A cargo drone needs 17 inch (432 mm) propellers that turn anticlockwise seen from above: 800 a year, plus spares, because customers break them. Each must lift 80 N at 8,800 rpm for about 1.7 N m.

Heights are from the motor's seat, which is 27 mm across. A 10 mm shaft rises through it. Its M10 thread starts at 14 and ends at 32, and takes a lock nut 13.5 high with a 21.8 mm flange. Two 3 mm pins, opposite each other at 9 mm radius, stand 5.5 mm up and drive the propeller. The next rotor's axis is 500 mm away, and the arm's top lies 34 mm below the seat. The propeller must run centred on the shaft, and a depot must change it with hand tools. Expect grit and stubble.

A twisted blade in these numbers is a moulding job. PA6-GF30 is stiff enough to hold its angle and tough enough for stubble.

Three blades share the 80 N, about 27 N each. The blade angle falls from 23° near the hub to 7.5° at 190 mm; at three quarters of the radius it gives about 6 inches of pitch. Thickness falls from 6 mm at the root to 1.7 mm at 190 mm, which keeps mass away from the tip. A 2 mm blend eases the root, where I estimate 48 MPa at full speed, to be proved by an overspeed spin.

The hub is 27 mm across, like its seat, and 17 mm high, so the nut clamps it on full thread. The bore is reamed to 10.02 mm to centre it. Twelve pockets from below core out the thick hub, so it cools without sinking. Any opposite two take the pins, and 3 mm of solid roof stays under the nut.

The model, in CadQuery:

```python
"""Propeller CCW. Each one is balanced on a mandrel by scraping the heavy blades"""

import math
import cadquery as cq

CORE_DRAFT = 0.6
PIN_R = 9
PROP_R, HUB_D, HUB_H, HUB_BORE = 216, 27, 17, 10.02  # the bore is reamed, to centre it on the shaft
HUB_CORE_D, ROOT_BLEND = 9.5, 2
GATE_WEB = 2  # the melt enters all round through a web in the bore, which is drilled out
HUB_POCKETS, HUB_POCKET_D, HUB_ROOF = 12, 3.4, 3
BLADES, BLADE_Z, EDGE_LAND, TIP_R = 3, 8, 0.6, 11
PITCH_AXIS = -1  # where every chord passes through BLADE_Z
BLADE_ROWS = [  # radius, trailing edge, leading edge, blade angle, thickness, its share above the chord
    (9, -10, 10, 20, 6, 0.5),
    (22, -11, 11, 23, 6, 0.6),
    (40, -15, 14, 23, 5.5, 0.75),
    (62, -21, 18, 19, 4.3, 0.85),
    (86, -22, 19, 15.5, 3.6, 0.85),
    (112, -21, 18, 12, 3, 0.85),
    (138, -19, 17, 10, 2.6, 0.85),
    (164, -16, 15, 8.5, 2.1, 0.85),
    (190, -12, 12, 7.5, 1.7, 0.85),
    (217, -7, 8, 6.5, 1.4, 0.85),
]
AEROFOIL = [(0, 0), (0.04, 0.5), (0.12, 0.8), (0.3, 1), (0.5, 0.9), (0.75, 0.53), (1, 0)]  # chord, thickness


def chord_point(row, y, rise=0):
    return cq.Vector(row[0], y, BLADE_Z + (y - PITCH_AXIS) * math.tan(math.radians(row[3])) + rise)


def blade():
    """One blade along +x, for anticlockwise turning."""
    foils = []
    for row in BLADE_ROWS:
        _, trailing, leading, angle, thickness, above = row
        deep = thickness / math.cos(math.radians(angle)) - EDGE_LAND
        back, face = [
            cq.Edge.makeSpline([
                chord_point(row, leading + (trailing - leading) * u, way * (EDGE_LAND / 2 + share * deep * t))
                for u, t in AEROFOIL
            ])
            for way, share in ((1, above), (-1, 1 - above))
        ]
        foils.append(cq.Wire.assembleEdges([
            back,
            cq.Edge.makeLine(back.endPoint(), face.endPoint()),
            face,
            cq.Edge.makeLine(face.startPoint(), back.startPoint()),
        ]))
    tip = (
        cq.Workplane("XY")
        .center(PROP_R, 0)
        .rect(TIP_R, 3 * TIP_R)
        .extrude(HUB_H)
        .cut(cq.Workplane("XY").center(PROP_R - TIP_R, 0).circle(TIP_R).extrude(HUB_H))
    )
    return cq.Workplane(obj=cq.Solid.makeLoft(foils)).cut(tip)


def hub_cores():
    """The cored bore, and the pockets of which two take the drive pins. A pocket lies in line with the middle of each blade."""
    bore = (
        cq.Workplane("XY", origin=(0, 0, HUB_H - GATE_WEB))
        .circle(HUB_CORE_D / 2)
        .extrude(-(HUB_H - GATE_WEB), taper=-CORE_DRAFT)
    )
    pockets = (
        cq.Workplane("XY")
        .polarArray(PIN_R, 0, 360, HUB_POCKETS)
        .circle(HUB_POCKET_D / 2)
        .extrude(HUB_H - HUB_ROOF, taper=CORE_DRAFT)
    )
    return bore.union(pockets)


def propeller_skin():
    one, lean = blade(), math.tan(math.radians(CORE_DRAFT))
    skin = (
        cq.Workplane("XZ")
        .polyline([
            (0, 0),
            (HUB_D / 2 - lean * BLADE_Z, 0),
            (HUB_D / 2, BLADE_Z),
            (HUB_D / 2 - lean * (HUB_H - BLADE_Z), HUB_H),
            (0, HUB_H),
        ])
        .close()
        .revolve(360, (0, 0, 0), (0, 1, 0))
    )
    for i in range(BLADES):
        skin = skin.union(one.rotate((0, 0, 0), (0, 0, 1), i * 360 / BLADES))

    def at_hub(edge):
        points = [edge.positionAt(t) for t in (0, 0.5, 1)]
        return all(abs(math.hypot(p.x, p.y) - HUB_D / 2) < 0.2 for p in points)

    return skin.edges().filter(lambda e: e.geomType() == "BSPLINE" and at_hub(e)).fillet(ROOT_BLEND)


skin, cores = propeller_skin(), hub_cores()
propeller = skin.cut(cores).cut(cq.Workplane("XY").circle(HUB_BORE / 2).extrude(HUB_H))

result = propeller
```
